- Covers the running diamond wire along one leg of a stone saw; it must stop fingers and catch a broken wire's whip.
- Datum: x runs down the leg, 0 at the upper end; z runs inward, toward the leg.
- The leg is 74 mm thick over its two side plates. Their outer edges lie at z = 19 to 23 at x = 0, and at z = 75 to 97 at x = 765, where the leg's corner is already rounded.
- At the lower end a pulley of 296 mm diameter stands out between the plates, with its centre at x about 697, z = 157.
- M5 threads in both plates at (20, 39), (280, 58) and (540, 76).
- Wire at 25 m/s, water and slurry.
- Two on each saw, 60 a year.

A channel that straddles the leg closes the wire's slot from three sides. I cut it from 2 mm sheet in 5052-H32, which bends without cracking and stands the water, and fold it twice on the brake. At their deep end the flanges are longer than the channel is wide, so at the second fold the first flange swings up to 20 mm past the punch's middle, some 115 mm above its nose. A straight punch stands in its way; this fold takes a tall gooseneck punch with that much room.

The inside width is 74 mm, so the flanges lie on the side plates. The web's outside is at z = 0. The pulley's rim comes to z = 9 and clears the sheet by about 7 mm. An inside bend radius of 16 mm ends at z = 18, just before the plates' edges begin.

The leg draws back from the web toward the tip, so the flanges grow from 52 to 104 mm and keep their overlap to within about 15 mm of the end. Their lower corners are rounded by 50 mm. The length is 765 mm, past the pulley's centre. Each flange has three 6 mm holes, which give the M5 screws half a millimetre all round for the folding error.

The guard alone doesn't stop fingers, for both its ends are open. At the upper end of one of the two legs the wire already stands about 2 mm out of the plates' edges, and at the lower end it leaves round the pulley, 45 to 65 mm outside them. A longer guard wouldn't cure this, for between the two tips the wire must lie bare to cut. So I ask the designer of the saw's cell for a fence round arm and saw, with an interlocked gate that keeps people out of reach while the wire runs. The gate stays locked until wire and arm stand still, and neither can start while it is open. Whoever goes in takes a key from the gate's lock along, and neither can start until every key is back, so that nobody is shut in with a running wire. Nor does the guard catch all of a broken wire's whip, which can lash out at the same open ends. The fence must stop that too, so it has to be of closed sheet, 2 mm steel: mesh lets flying beads through. It needs a roof of the same sheet, for a bead thrown up at 25 m/s could rise some 30 m and clear any wall. The saw reaches nearly 4.4 m out from the arm's first axis and just over 5.6 m above the floor. Walls and roof stand outside that, or closer where the arm's travel is safely limited. The wire must not run before fence and gate are in place.

The model, in CadQuery:

```python
"""Wire guard. A channel along x with its web on z = 0; its legs grow toward the tip."""

import cadquery as cq

SAW_BACK, PLATE_T, SAW_GAP = 270, 12, 50
SAW_FRONT = SAW_BACK + 2 * PLATE_T + SAW_GAP
GUARD_L, GUARD_T, GUARD_BEND, GUARD_LEGS = 765, 2, 16, (52, 104)
GUARD_SCREWS = [(20, 39), (280, 58), (540, 76)]  # along the guard, in from its web

GUARD_HALF = (SAW_FRONT - SAW_BACK) / 2 + GUARD_T

inner, high = GUARD_HALF - GUARD_T, GUARD_LEGS[1] + 1
outer_bend = GUARD_BEND + GUARD_T

channel = (
    cq.Workplane("YZ")
    .moveTo(-GUARD_HALF, high)
    .lineTo(-GUARD_HALF, outer_bend)
    .tangentArcPoint((outer_bend, -outer_bend))
    .lineTo(GUARD_HALF - outer_bend, 0)
    .tangentArcPoint((outer_bend, outer_bend))
    .lineTo(GUARD_HALF, high)
    .lineTo(inner, high)
    .lineTo(inner, outer_bend)
    .tangentArcPoint((-GUARD_BEND, -GUARD_BEND))
    .lineTo(-inner + GUARD_BEND, GUARD_T)
    .tangentArcPoint((-GUARD_BEND, GUARD_BEND))
    .lineTo(-inner, high)
    .close()
    .extrude(GUARD_L)
)

side = (
    cq.Workplane("XZ")
    .polyline([(0, -1), (GUARD_L, -1), (GUARD_L, GUARD_LEGS[1]), (0, GUARD_LEGS[0])])
    .close()
    .extrude(50, both=True)
    .edges("|Y").edges(">Z").fillet(50)
    .edges("|Y").edges("<X").edges(">Z").fillet(6)
)

screws = cq.Workplane("XZ").pushPoints(GUARD_SCREWS).circle(6 / 2).extrude(50, both=True)

result = channel.intersect(side).cut(screws)
```
